The upright of a bottle-shaking machine holds two parallel shafts and their motor. Datum: centre of its lower end; x right, heights up, seen from the front.

- Shafts: heights 120 and 274, each in a 16 mm tube. Bearing units on front and rear faces, 45 mm apart, with bolts at (27, +36) and (−27, −36) from each shaft. Bolt sleeves fit 13 mm in front, 19 mm behind. Ears 23 mm wide.
- Rod force: 550 N reversing between the shafts, 68 mm ahead of the front face.
- Motor: at x 4, height 199, ±1.5 for belt tension; 52 mm gearhead through the front, 56 mm body and 7 mm lead behind, the lead 33 from the motor's axis at 225°. Four M4 screws on a 62 circle at 30, 160, 225 and 315°.
- Foot: 73.5 × 38.7, 25 high; M6 at x ±19, height 13, both faces.
- Cap: top at height 340; rear screws at x ±20, 8 down.
- Cables inside. 40 a year.

The rod tries to bend the piece between its own two shafts, and cables must run inside, so a closed box suits it. I saw 340 mm of 80 × 45 × 3 mm section in 6063. The bearing ears reach 38.5 mm from the centreline, which sets the 80 mm width.

The bending moment is 550 N × 90 mm = 50 N m. The weakest place is level with the motor, where both main walls are cut open; there I find about 13 MPa, which is low for a reversing load.

The front wall has upright slots for gearhead and screws, with 3 mm of adjustment. The two lower screw slots run on into the gearhead's, so no thin skin is left there. The upper two leave strips of 0.9 and 1.4 mm beside it, which need a light last cut. The rear window is 63 mm, with a notch for the lead.

Seats for tubes and sleeves are reamed through both walls in one set-up, so each pair is in line.

CAD program (CadQuery, mm):

```python
"""Column, standing on the brief's datum. COLUMN_Z, COLUMN_TOP, UPPER_Z, LOWER_Z and MOTOR_Z count from the table, 120 below it."""

from math import cos, radians, sin
import cadquery as cq

FOOT_H = 10
FLOOR_T = 5
FLOOR_Z = FOOT_H + FLOOR_T
PILLAR_L = 97
PLATE_T = 8
PLATE_Z = FLOOR_Z + PILLAR_L
COLUMN_W, COLUMN_DEEP, COLUMN_WALL = 80, 45, 3
COLUMN_CORNER = 1.5
COLUMN_TOP = 460
COLUMN_Z = PLATE_Z + PLATE_T
SOCKET_W, SOCKET_DEEP = COLUMN_W - 2 * COLUMN_WALL, COLUMN_DEEP - 2 * COLUMN_WALL
STUB_SIDE_PITCH = 38
STUB_SIDE_Z = 13
SHAFT_WAY_D = 16
SLEEVE_D = 19
SPIGOT_D = 13
MOTOR_WAY_D, MOTOR_WINDOW_D, BELT_ADJUST = 53, 63, 3
MOUNT_RUN_OUTS = (0, 0, 4, 4)  # the slots of the mount's two lower screws run on into the gearhead's, and leave no skin there
MOTOR_LEAD_AT = (33, 225)
MOTOR_LEAD_WAY = 12
CAP_SCREW_PITCH = 40
CAP_SCREW_DOWN, CAP_SCREW_HOLE = 8, 4
UPPER_Z, LOWER_Z = 394, 240
MOTOR_X, MOTOR_Z = 4, 319  # centres 75 apart, for a 335 mm belt
FLANGE_BOLT = (27, 36)
MOUNT_PCD = 62
MOUNT_ANGLES = (30, 160, 225, 315)
CLEAR = {2.5: 2.9, 3: 3.4, 4: 4.5, 5: 5.5, 6: 6.6, 8: 9, 12: 13}


def polar(radius, angle):
    return radius * cos(radians(angle)), radius * sin(radians(angle))


STUB_SIDES = (-STUB_SIDE_PITCH / 2, STUB_SIDE_PITCH / 2)
FLANGE_BOLTS = [(k * FLANGE_BOLT[0], z + k * FLANGE_BOLT[1]) for z in (UPPER_Z, LOWER_Z) for k in (1, -1)]
MOUNT_SCREWS = [polar(MOUNT_PCD / 2, a) for a in MOUNT_ANGLES]
MOUNT_SLOTS = [((x, y + run_out / 2), BELT_ADJUST + run_out) for (x, y), run_out in zip(MOUNT_SCREWS, MOUNT_RUN_OUTS)]
MOTOR_LEAD = polar(*MOTOR_LEAD_AT)
CAP_SCREWS_X = (-CAP_SCREW_PITCH / 2, CAP_SCREW_PITCH / 2)

face = cq.Workplane("XZ", origin=(0, 0, -COLUMN_Z))
motor = cq.Workplane("XZ", origin=(MOTOR_X, 0, MOTOR_Z - COLUMN_Z))

column = (
    cq.Workplane("XY")
    .rect(COLUMN_W, COLUMN_DEEP)
    .extrude(COLUMN_TOP - COLUMN_Z)
    .edges("|Z")
    .fillet(COLUMN_CORNER)
    .cut(cq.Workplane("XY").rect(SOCKET_W, SOCKET_DEEP).extrude(COLUMN_TOP - COLUMN_Z))
)

# through both walls
column = (
    column.copyWorkplane(face)
    .pushPoints([(0, UPPER_Z), (0, LOWER_Z)])
    .circle(SHAFT_WAY_D / 2)
    .extrude(COLUMN_DEEP, both=True, combine="cut")
    .pushPoints(FLANGE_BOLTS)
    .circle(SPIGOT_D / 2)
    .extrude(COLUMN_DEEP, both=True, combine="cut")
    .pushPoints([(x, COLUMN_Z + STUB_SIDE_Z) for x in STUB_SIDES])
    .circle(CLEAR[6] / 2)
    .extrude(COLUMN_DEEP, both=True, combine="cut")
)

# front wall: slots that tension the belt
column = (
    column.copyWorkplane(motor)
    .slot2D(BELT_ADJUST + MOTOR_WAY_D, MOTOR_WAY_D, 90)
    .extrude(COLUMN_DEEP, combine="cut")
)
for middle, length in MOUNT_SLOTS:
    column = (
        column.copyWorkplane(motor)
        .pushPoints([middle])
        .slot2D(length + CLEAR[4], CLEAR[4], 90)
        .extrude(COLUMN_DEEP, combine="cut")
    )

# rear wall: the motor and the crush sleeves go in here
column = (
    column.copyWorkplane(motor)
    .circle(MOTOR_WINDOW_D / 2)
    .extrude(-COLUMN_DEEP, combine="cut")
    .pushPoints([MOTOR_LEAD])
    .circle(MOTOR_LEAD_WAY / 2)
    .extrude(-COLUMN_DEEP, combine="cut")
    .copyWorkplane(face)
    .pushPoints(FLANGE_BOLTS)
    .circle(SLEEVE_D / 2)
    .extrude(-COLUMN_DEEP, combine="cut")
    .pushPoints([(x, COLUMN_TOP - CAP_SCREW_DOWN) for x in CAP_SCREWS_X])
    .circle(CAP_SCREW_HOLE / 2)
    .extrude(-COLUMN_DEEP, combine="cut")
)

result = column
```
